The coil of a spring-applied brake is wound separately, then dropped into an iron magnet body and potted. Design what it is wound on.

- Groove in the iron: 26 mm inside, 41 mm outside, 18 mm deep
- Wire: 1670 turns, 0.235 mm over the enamel, 24 V
- Resin must cover the top by a few tenths of a millimetre, below the pole faces
- The coil's outside must stay 0.5 mm clear of the groove's wall, for solder tags
- The coil gives off 6.5 W inside a motor that runs near 100 °C; flame-retardant

The yearly need is 50,000.

Copper needs nearly all the room here: 1670 turns laid square take 1670 × 0.235² = 92 mm². The bobbin is therefore as thin as it moulds well, 0.85 mm in glass-filled PBT. Plain PBT burns, so it must be a flame-retardant grade, V-0.

It clears the groove by 0.15 mm outside and at both ends of its bore, and is 17.6 mm long, which leaves 0.4 mm for resin on top. Between the flanges 15.9 mm remain. From radius 14.0 out to 19.95 that gives 94.6 mm², just enough for neat winding.

A spool cannot leave a plain two-part mould. Two slides form the winding room, and the flanges thin slightly outward to release them. The bore narrows by 0.09 mm on the radius toward its middle, where the mould's two halves meet.

Both flanges have a flat 0.4 mm deep at one place on the rim. The gate sits on it, so its stub cannot touch the iron.

The part in OpenSCAD (millimetres):

```openscad
// Brake bobbin.

$fn = 192;

GATE_FLAT = 0.4;  // on mouldings that lie close in a bore, so that the stub of the gate stays clear
POLE_IN = 26;
POLE_OUT = 41;
COIL_DEPTH = 18;
BOBBIN_T = 0.85;
BOBBIN_PLAY = 0.15;
RESIN_T = 0.4;

bore = POLE_IN / 2 + BOBBIN_PLAY;
rim = POLE_OUT / 2 - BOBBIN_PLAY;
length = COIL_DEPTH - RESIN_T;
draft = 0.09;
eps = 0.01;

module bobbin() {
    difference() {
        rotate_extrude()
            polygon([
                [bore, 0],
                [rim, 0],
                [rim, BOBBIN_T - draft],
                [bore + BOBBIN_T, BOBBIN_T],
                [bore + BOBBIN_T, length - BOBBIN_T],
                [rim, length - BOBBIN_T + draft],
                [rim, length],
                [bore, length],
                [bore - draft, length / 2]
            ]);
        // the flat for the gate, on both flanges
        translate([rim - GATE_FLAT, -POLE_OUT / 2, -eps])
            cube([1, POLE_OUT, length + 2 * eps]);
    }
}

bobbin();
```
